Where a robot's upper arm meets its shoulder there is a pocket with the joint's screws and a loop of wires. This part covers it and comes off for service. The pocket opens on a flat face 114 mm across and is 102 mm wide. Four M3 threads lie on a 101 mm circle, 7 mm deep, each in a 10 mm round lobe of metal that juts from the wall into the pocket. A soft rubber seal 2 mm thick lies between, and has to be pressed to 1.6 mm all round. It is 110 mm across outside, and inside it follows the pocket's edge, lobes and all. The cover carries no load from the arm but gets knocked against door frames, and must keep out water jets. Forty are needed each year.

It only has to be flat, stiff enough to press its seal, and cheap. A plain disc of 3 mm 5052 sheet does that. It is laser cut, tumbled to take off the sharp edge, and powder coated.

At 110 mm across it covers the seal's full width and stays 2 mm inside the arm's face, so its edge doesn't catch.

Four 3.4 mm holes on the 101 mm circle match the threads. Pressing the seal takes roughly 0.5 MPa on 1,500 mm², about 190 N a screw, which is light work for M3. The sheet may bow a little between screws, and the soft seal allows for that. A milled lid with a stiffening rim would bow less, but costs a set-up for nothing the seal needs.

The model, in CadQuery:

```python
"""Upper arm lid."""

import cadquery as cq

LID_T = 3
CLEARANCE = {2.5: 2.9, 3: 3.4, 4: 4.5, 5: 5.5, 6: 6.6, 8: 9}
LIDS = {"Upper arm": (110, 101, 102), "Forearm": (90, 81, 82)}


def make_link_lid(kind):
    diameter, pcd, _ = LIDS[kind]
    return (
        cq.Workplane("XY")
        .circle(diameter / 2)
        .extrude(LID_T)
        .faces(">Z")
        .workplane(origin=(0, 0, LID_T))
        .polarArray(pcd / 2, 45, 360, 4)
        .hole(CLEARANCE[3])
    )


result = make_link_lid("Upper arm")
```
